- Two of these, side by side, hold the lower end of a strut that braces a drone's rotor arm.
- Each sits on a round steel rail, 32 mm outside. Datum: the rail's axis.
- The strut's bolt is M8, parallel to the rail, 25 mm outward and 17 mm up from the datum.
- Between the pair goes a rod end 16 mm wide over its ball.
- The strut pulls with up to 12 kN at full thrust, shared by the pair. Its pull is about 44° steeper than the line from rail to bolt, and leans 9° along the rail.
- The rod end's eye is 24 mm across and must swing in freely at assembly.
- Yearly need: 480. Used outdoors.

Each lug carries about 6 kN. It is cut by laser from 4 mm S355, the same steel as a welded frame, and needs no machining. The bolt's bearing pressure is 6,000 / (8 × 4) = 188 MPa. The head has an 11 mm radius round an 8.4 mm hole, so the net section of 54 mm² sees 111 MPa.

The pull is well off the lug's own line and tries to bend it over. The sides therefore widen from 22 mm at the bolt to about 27 mm at the rail. The heel is cut to the rail's 16 mm radius, which gives a close weld seat about 32 mm long. The bolt's centre is only 14 mm from the rail's surface, which keeps the lever short, but bending still governs. Just clear of the rail the lug is 25 mm wide. There the pull across its line gives 4,100 × 14 / 417 mm³ = 138 MPa, and the pull along its line adds 4,300 / 100 mm² = 43 MPa. The lean along the rail also pushes each lug sideways with 940 N. With the bolt tight, the pair is clamped on the ball and bends in an S, which adds 940 × 7 / 67 mm³ = 98 MPa. The sum is about 280 MPa, against a yield of 355 MPa. With a loose bolt the ball leans on one lug alone, which makes the sideways part 1,880 × 14 / 67 mm³ = 393 MPa and takes that lug's sum to about 570 MPa, far past yield, so the bolt must be kept tight.

The part in FreeCAD (millimetres):

```python
"""Strut lug. Its origin is on the rail's axis, and X points at the bolt."""

import math
import FreeCAD as App
import Part
from FreeCAD import Vector

RAIL = (32, 2.5)
LUG_T = 4
LUG_R = 11
LUG_OUT = 25
LUG_UP = 17
CLEAR = {3: 3.4, 4: 4.5, 5: 5.5, 6: 6.6, 8: 8.4, 10: 10.5}

reach, heel = math.hypot(LUG_OUT, LUG_UP), LUG_R + 3
a, b = Vector(4, -heel, 0), Vector(reach, -LUG_R, 0)
c, d = Vector(reach, LUG_R, 0), Vector(4, heel, 0)
profile = Part.Wire([
    Part.LineSegment(a, b).toShape(),
    Part.Arc(b, Vector(reach + LUG_R, 0, 0), c).toShape(),
    Part.LineSegment(c, d).toShape(),
    Part.LineSegment(d, a).toShape(),
])
lug = Part.Face(profile).extrude(Vector(0, 0, LUG_T))

bolt = Part.makeCylinder(CLEAR[8] / 2, LUG_T + 2, Vector(reach, 0, -1))
# The rail's seam is turned to -X, clear of the lug
rail = Part.makeCylinder(RAIL[0] / 2, LUG_T + 2, Vector(0, 0, -1))
rail = rail.rotated(Vector(0, 0, 0), Vector(0, 0, 1), 180)
lug = lug.cut(bolt).cut(rail).removeSplitter()

result = lug
Part.show(result)
```
